A toy's gearbox needs its outer wall, at 400,000 a year. Measured from the output axle, x along, y up and z outward, the open case ends at z = 10.4 with a 1.1 mm wall. Its outline is drawn tight round circles of radius 9.8 at (0, 0), 3.2 at (±12.6, 2.5), 4 at (±12.4, 17) and 4 at (±5.4, 25.5), and screw bosses for 2 mm screws stand at (-12.9, 2.5) and (13.4, 17.5). The output gear's 4 mm journal reaches z = 13.4 and must stay reachable for a press tool; it loads its bearing with up to 15 N at 260 rpm. Two 1.5 mm pins need their ends held: one at (-5.6, 11.6), ending at z = 10.3, whose gear ends at 6.1, and one at (4.8, 9.05), ending at 12.4, whose gear ends at 10.2. The surrounding shell has 6.6 mm sockets at (0, 0) and (0, 20.5), from z = 11.6 to 13.8, to steady the box.

The lid is a bearing plate as much as a cover, so all its holes come from one injection mould. ABS is enough: 15 N on a journal of 4 × 3 mm is 1.3 MPa, greased and slow.

The plate is 1.2 mm thick. Two hollow pegs, 6.4 mm wide and 1.8 mm high, enter the shell's sockets. The one on the axle doubles as the bearing, with a 4.2 mm bore 3 mm long. It is open at the end, so the journal can rest on an anvil while a wheel is pressed on the other end of the axle.

The first pin's gear ends well below the plate. A post reaches down to z = 6.3, 0.2 mm short of that gear, and holds the pin in a 1.6 mm bore. The second pin runs past the plate, so it gets a closed cap on the outside.

A 1 mm lip round the upper part centres the lid in the case before two screws close it.

The model, in build123d:

```python
"""Gearbox lid."""

import math
from build123d import *

def sin(angle):
    return math.sin(math.radians(angle))


def cos(angle):
    return math.cos(math.radians(angle))


def tan(angle):
    return math.tan(math.radians(angle))


def polar(radius, angle, about=(0, 0)):
    return about[0] + radius * cos(angle), about[1] + radius * sin(angle)


def bearing(start, end):
    return math.degrees(math.atan2(end[1] - start[1], end[0] - start[0]))


CORE_DRAFT = 0.6  # the pins' post and cap; pegs and bores are drawn straight
PLAY = 0.2  # running fits, on the diameter
LEAD_IN = 0.3
CLEAR_D = 2.2
BOSS_D = 4.2
JOURNAL_D = 4
MODULE = 0.5
STAGES = [(10, 32), (9, 34), (9, 32)]  # teeth of pinion and wheel, from the motor on
CENTRES = [MODULE * (pinion + wheel) / 2 for pinion, wheel in STAGES]  # 0.14 of backlash; under load 0.1 to 0.22, whichever way it drives
MOTOR_AT = (0, 20.5)
SECOND_ANGLE = 62  # the second gear's teeth pass well clear of the motor pinion's, wherever the armature floats
SECOND_AT = polar(CENTRES[2], SECOND_ANGLE)
MOTOR_SPAN = math.dist(MOTOR_AT, SECOND_AT)
FIRST_AT = polar(CENTRES[0], bearing(MOTOR_AT, SECOND_AT) - math.degrees(math.acos((CENTRES[0] ** 2 + MOTOR_SPAN**2 - CENTRES[1] ** 2) / (2 * CENTRES[0] * MOTOR_SPAN))), MOTOR_AT)
LAYERS = (1.6, 3.7, 6.2)
END_PLAY = 0.2
PINION_ENDS = (6.1, 10.2)
GEAR_PIN_D, GEAR_PIN_L, GEAR_PIN_SEAT, GEAR_HUB_D = 1.5, 12, 3.1, 3.5
GEAR_PIN_Z = [layer - END_PLAY - GEAR_PIN_SEAT for layer in LAYERS[:2]]
CASE_RIM = 10.4
CASE_WALL = 1.1
LID_T = 1.2
CASE_CORNERS = [(0, 0, 9.8), (12.6, 2.5, 3.2), (12.4, 17, 4), (5.4, 25.5, 4), (-5.4, 25.5, 4), (-12.4, 17, 4), (-12.6, 2.5, 3.2)]
CASE_SCREWS = [(-12.9, 2.5), (13.4, 17.5)]
LID_PEG_D = 6.4
LID_PEG_L = 1.8
CUT = Mode.SUBTRACT


def belt(circles):
    """The outline drawn tight round circles (x, y, r), listed anticlockwise."""
    pairs = list(zip(circles, circles[1:] + circles[:1]))
    normals = [bearing(a, b) - math.degrees(math.acos((a[2] - b[2]) / math.dist(a[:2], b[:2]))) for a, b in pairs]

    def outline(grow=0):
        with BuildSketch() as sketch:
            with BuildLine():
                for (a, b), before, after in zip(pairs, normals[-1:] + normals, normals):
                    CenterArc(a[:2], a[2] + grow, before, (after - before) % 360)
                    Line(polar(a[2] + grow, after, a), polar(b[2] + grow, after, b))
            make_face()
        return sketch.sketch

    return outline


def stack(outline, levels, plane=Plane.XY):
    """A solid through the outline at levels (height, grow)."""
    with BuildPart() as solid:
        for height, grow in levels:
            with BuildSketch(plane.offset(height)):
                add(outline(grow))
        loft(ruled=True)
    return solid.part


def prism(outline, start, end, grow=0, plane=Plane.XY):
    with BuildPart() as solid:
        with BuildSketch(plane.offset(start)):
            add(outline(grow))
        extrude(amount=end - start)
    return solid.part


def turned(profile, plane=Plane.XY, edges=()):
    """The profile (radius, height) revolved about the plane's normal; edges: (corner, radius) to round."""
    with BuildPart() as solid:
        with BuildSketch(Plane(plane.origin, plane.x_dir, -plane.y_dir)) as section:
            Polygon(*profile, align=None)
            for corner, radius in edges:
                fillet(section.vertices().sort_by_distance((*corner, 0))[0], radius)
        revolve(axis=Axis(plane.origin, plane.z_dir))
    return solid.part


def post(d, tip, root, draft=CORE_DRAFT):
    """A round post or core pin along Z, d at its tip."""
    return turned([(0, tip), (d / 2, tip), (d / 2 + abs(root - tip) * tan(draft), root), (0, root)])


def bore(d, mouth, floor, draft=0):
    """A hole along Z, d at its floor, with a lead-in at its mouth."""
    lead, r = math.copysign(LEAD_IN, floor - mouth), d / 2 + abs(floor - mouth) * tan(draft)
    return turned([(0, mouth), (r + LEAD_IN, mouth), (r, mouth + lead), (d / 2, floor), (0, floor)])


case_outline = belt(CASE_CORNERS)

top, first_end = CASE_RIM + LID_T, PINION_ENDS[0] + END_PLAY
with BuildPart() as lip:  # it centres the lid in the upper half of the case
    add(stack(case_outline, [(CASE_RIM, -CASE_WALL - 0.05), (CASE_RIM - 1, -CASE_WALL - 0.25)]))
    add(prism(case_outline, CASE_RIM - 2, CASE_RIM + 1, -2 * CASE_WALL - 0.15), mode=CUT)
    with Locations(*CASE_SCREWS):
        Cylinder(BOSS_D / 2 + 0.8, 4 * CASE_RIM, mode=CUT)
    Cylinder(MODULE * STAGES[2][1] / 2 + 1.5, 4 * CASE_RIM, mode=CUT)
with BuildPart() as lid:
    add(stack(case_outline, [(CASE_RIM, 0), (top, -0.1)]))
    add(lip.part)
    with Locations((0, 0), MOTOR_AT):  # pegs into the outer pod shell
        add(turned([(0, top), (LID_PEG_D / 2, top), (LID_PEG_D / 2, top + LID_PEG_L - LEAD_IN), (LID_PEG_D / 2 - LEAD_IN, top + LID_PEG_L), (0, top + LID_PEG_L)]))
        add(bore(JOURNAL_D + PLAY, CASE_RIM, top + LID_PEG_L), mode=CUT)  # the output gear's end stands free for the press's anvil
    with Locations(FIRST_AT):
        add(post(GEAR_HUB_D, first_end, CASE_RIM))
        add(bore(GEAR_PIN_D + 0.1, first_end, GEAR_PIN_Z[0] + GEAR_PIN_L + 0.2), mode=CUT)
    with Locations(SECOND_AT):
        add(post(GEAR_HUB_D, top + LID_PEG_L, top))
        add(bore(GEAR_PIN_D + 0.1, CASE_RIM, GEAR_PIN_Z[1] + GEAR_PIN_L + 0.2), mode=CUT)
    with Locations(*CASE_SCREWS):
        Cylinder(CLEAR_D / 2, 4 * CASE_RIM, mode=CUT)

result = lid.part
```
